- Job: closes the end of a robot track's bed and holds two polyurethane buffers that stop the carriage.
- Datum: the bed's middle line and the floor; x across, z up.
- Beams: two mouths, 150 wide, centred on x = ±373, from z = 40 to 240, each with M16 threads at x = ±385, z = 82 and 174.
- Buffers: M12 studs at x = ±360, z = 323. Each pushes outward with 14 kN at the end of its stroke, and the plate must not yield below 1.4 times that.
- Covers end against the plate. Their outline is 900 wide and 370 high, with upper corners of radius 6. Their brackets take M5 screws at x = ±399 and ±427, z = 354.
- Cables and a moving cable loop need a clear passage from x = -270 to 270, from z = 150 upward.
- Dry hall with grinding dust; 400 a year.

The passage splits the upper plate into two ears, and each buffer bends its ear outward about the upper M16 screw. The lever is 323 - 174 = 149 mm. With an opening of 580, an ear is 160 wide, or 142 beside the 18 mm screw hole. At 20 mm thick its section modulus is 142 x 20²/6 = 9,470 mm³, so 14 kN give 220 MPa.

That decides the material. S355 yields at about 345 MPa in this thickness, or 22 kN on the buffer, 1.5 times its end force. S235 would yield near 14 kN.

The opening goes down to z = 145, below the passage, so its edge can't catch the cables. Its corners have a radius of 10. The outline follows the covers, down to the beams' underside.

Everything lies in one plane, so the plate is laser-cut with its four screw holes. The buffer holes are then drilled and the M5 holes tapped from a jig, and the plate is painted.

CAD program (CadQuery, mm):

```python
"""End plate. Each ear yields at 22 kN on its buffer, 1.5 times the buffer's end force.
Drawn lying flat: y is the height above the beams' underside, which is 40 above the floor; z runs outward from the beams' mouths."""

import cadquery as cq

BED_W = 900
BED_LOW = 40
BED_TOP = 370
END_T, END_R = 20, 10
OPENING_W, OPENING_LOW = 580, 145
END_SCREW_X, END_SCREW_Z = 385, (82, 174)
BUFFER_X = 360
BUFFER_Z = 323
COVER_T = 2
COVER_R = 4
BEAM_W = 150
BEAM_OUT = BED_W / 2 - COVER_T
BEAM_X = BEAM_OUT - BEAM_W / 2
TOP_SCREW_X = (399, 427)
ANGLE_SCREW_Z = 354
CLEAR = {4: 4.5, 5: 5.5, 6: 6.6, 8: 9, 10: 11, 12: 13.5, 16: 18}
SIDES = (1, -1)

opening = (
    cq.Workplane("XY", origin=(0, OPENING_LOW - BED_LOW, 0))
    .box(OPENING_W, BED_TOP, END_T, centered=(True, False, False))
)

plate = (
    cq.Workplane("XY")
    .box(BED_W, BED_TOP - BED_LOW, END_T, centered=(True, False, False))
    .cut(opening)
)
plate = plate.edges("|Z").filter(lambda e: abs(e.Center().x) < BEAM_X).fillet(END_R)
plate = plate.edges("|Z").filter(lambda e: abs(e.Center().x) > BEAM_X).fillet(COVER_R + COVER_T)

plate = (
    plate.faces(">Z").workplane(origin=(0, 0, END_T))
    .pushPoints([(side * END_SCREW_X, z - BED_LOW) for side in SIDES for z in END_SCREW_Z])
    .hole(CLEAR[16])
    .pushPoints([(side * x, ANGLE_SCREW_Z - BED_LOW) for side in SIDES for x in TOP_SCREW_X])
    .hole(5)
    .pushPoints([(side * BUFFER_X, BUFFER_Z - BED_LOW) for side in SIDES])
    .hole(CLEAR[12])
)

result = plate
```
